The drive of a bag sealing machine needs a worm for a bought, throated bronze wheel: module 1.5, 30 teeth, right hand, 49.5 mm outside, made for a one-start worm of 18 mm pitch diameter. The axes are 31.5 mm apart.

Along the worm, count from the wheel's axis, positive toward the motor. Two 6000 bearings (10 x 26 x 8 mm) stand at -36 to -28 and at 26 to 34 mm; their inner rings turn with the worm. The worm goes into the cast housing through one of their 26 mm bores. A coupling hub with an 8 mm bore sits at 38.5 to 48.5 mm, with an M4 set screw at 43.5 mm. The motor's shaft begins at 56 mm.

The motor gives 0.2 N m at 2300 rpm, and the wheel may take 3 N m. The machine runs all day, and the gearbox is filled with grease. Build rate: 800 a year.

The thread slides on the bronze at π x 0.018 m x 2300 / 60 = 2.2 m/s all day, so its surface matters most. I turn the worm from C45, induction harden the thread and polish it. A hard, smooth thread spares the bronze and loses less to friction.

The thread is 21 mm outside, which passes the 26 mm bore. It is 28 mm long. The wheel's rim overlaps it over 2 x √(24.75² - 21²) = 26 mm, so the teeth never meet a thread end.

On both sides the worm drops to 13 mm, below the thread's 14.25 mm root, so the threading tool runs out freely. The 13 mm steps also form the bearings' shoulders. They take the thrust of 3 N m / 22.5 mm = 133 N.

The journals are ground to 10.01 mm for a light press fit. The coupling end is 7.98 mm and slides into its hub. It stops at 54 mm, clear of the motor's shaft, and has a 13 mm long flat for the set screw.

The part in build123d (millimetres):

```python
"""Worm."""

import math
from build123d import *

TIGHT, SLIP = 0.01, 0.02  # a journal is this much over size where its ring is pressed on, or under size where it slides on
COUNTER = (-206, -25)
AXIS_Z = 25
DRIVE_X = -104
EMBOSS_X = -168
TYPE_X = -250
TYPE_AXIS = (TYPE_X, AXIS_Z)
MODULE = 1.25
TEETH = 40
IDLE_TEETH = 28
SPINDLES = [(DRIVE_X, AXIS_Z), (DRIVE_X, -AXIS_Z), (EMBOSS_X, -AXIS_Z), TYPE_AXIS]


def below(gear, x, teeth):
    """The centre, at x, of a gear that meshes under another; teeth is the sum of both."""
    return x, gear[1] - math.sqrt((MODULE * teeth / 2) ** 2 - (x - gear[0]) ** 2)


def meshed(gear, teeth, angle, other, other_teeth):
    """The angle at which another gear's teeth stand in the gaps of this one."""
    way = math.degrees(math.atan2(other[1] - gear[1], other[0] - gear[0]))
    return (way + 180 + (180 + (way - angle) * teeth) / other_teeth) % (360 / other_teeth)


MAIN_GEAR = below(SPINDLES[1], (DRIVE_X + EMBOSS_X) / 2, 2 * TEETH)
IDLE_GEAR = below(SPINDLES[2], (EMBOSS_X + TYPE_X) / 2, TEETH + IDLE_TEETH)
OUT_GEAR = below(IDLE_GEAR, COUNTER[0], IDLE_TEETH + TEETH)
IDLE_ANGLE = meshed(OUT_GEAR, TEETH, 0, IDLE_GEAR, IDLE_TEETH)
RUBBER_ANGLE = meshed(IDLE_GEAR, IDLE_TEETH, IDLE_ANGLE, SPINDLES[2], TEETH)
MAIN_ANGLE = meshed(SPINDLES[2], TEETH, RUBBER_ANGLE, MAIN_GEAR, TEETH)
END_FLAT = 4
WORM_MODULE, WORM_D, WORM_TEETH, WORM_L = 1.5, 18, 30, 28
WORM_LEAD = math.pi * WORM_MODULE
WORM_START = (MAIN_ANGLE - 90) * WORM_TEETH / 360 % 1 * WORM_LEAD
BOX_R = 36
WORM_END, WORM_FLAT, WORM_FLAT_L, WORM_PLAY = BOX_R + 18, 3.5, 13, 0.12
LANTERN_SPIGOT = 2


def level(z):
    return Plane.XY.offset(z)


def outline(plane, points):
    """A closed outline through (u, v), or (u, v, corner radius)."""
    with BuildSketch(plane) as sketch:
        Polygon(*[p[:2] for p in points], align=None)
        for p in points:
            if len(p) > 2:
                fillet(sketch.vertices().sort_by_distance((*p[:2], 0))[0], p[2])
    return sketch.sketch


def window(plane, u0, u1, v0, v1, r=0):
    return outline(plane, [(u, v, r) if r else (u, v) for u, v in ((u0, v0), (u1, v0), (u1, v1), (u0, v1))])


def cut(sketch, depth):
    """Cuts into the face that the sketch lies on."""
    extrude(sketch, amount=-depth, mode=Mode.SUBTRACT)


def turn(z, *steps, lead=0, mode=Mode.ADD):
    """Revolves (diameter, length) steps upward from z, with a lead-in chamfer at both ends."""
    points = [(0, z)]
    for d, length in steps:
        points += [(d / 2, z), (d / 2, z + length)][points[-1] == (d / 2, z):]
        z += length
    if lead:
        (r0, z0), (r1, z1) = points[1], points[-1]
        points = [points[0], (r0 - lead, z0), (r0, z0 + lead), *points[2:-1], (r1, z1 - lead), (r1 - lead, z1)]
    revolve(outline(Plane.XZ, [*points, (0, z)]), Axis.Z, mode=mode)


def flat(z0, z1, x=END_FLAT):
    cut(window(level(z1), x, x + 5, -8, 8), z1 - z0)


tip, root = WORM_D / 2 + WORM_MODULE, WORM_D / 2 - 1.25 * WORM_MODULE
gap = [(r, s * (WORM_LEAD / 4 + WORM_PLAY / 2 + (r - WORM_D / 2) * math.tan(math.radians(20)))) for r, s in ((root, -1), (tip + 0.5, -1), (tip + 0.5, 1), (root, 1))]
with BuildPart() as groove:
    with BuildLine():
        path = Helix(WORM_LEAD, WORM_LEAD, WORM_D / 2)
    sweep(outline(Plane.XZ, gap), path, is_frenet=True)
plain = BOX_R - 8 - WORM_L / 2
with BuildPart() as part:
    turn(-BOX_R, (10 + TIGHT, 8), (13, plain), (2 * tip, WORM_L), (13, plain - LANTERN_SPIGOT), (10 + TIGHT, 8), (8 - SLIP, WORM_END - BOX_R + LANTERN_SPIGOT), lead=0.5)
    fillet([e for e in part.edges().filter_by(GeomType.CIRCLE) if abs(e.arc_center.Z) < WORM_L / 2 + 1 and e.radius < root], 0.5)
    for k in range(-5, 4):
        add(Pos(0, 0, WORM_START + k * WORM_LEAD) * groove.part, mode=Mode.SUBTRACT)
    flat(WORM_END - WORM_FLAT_L, WORM_END, WORM_FLAT)

result = part.part
```
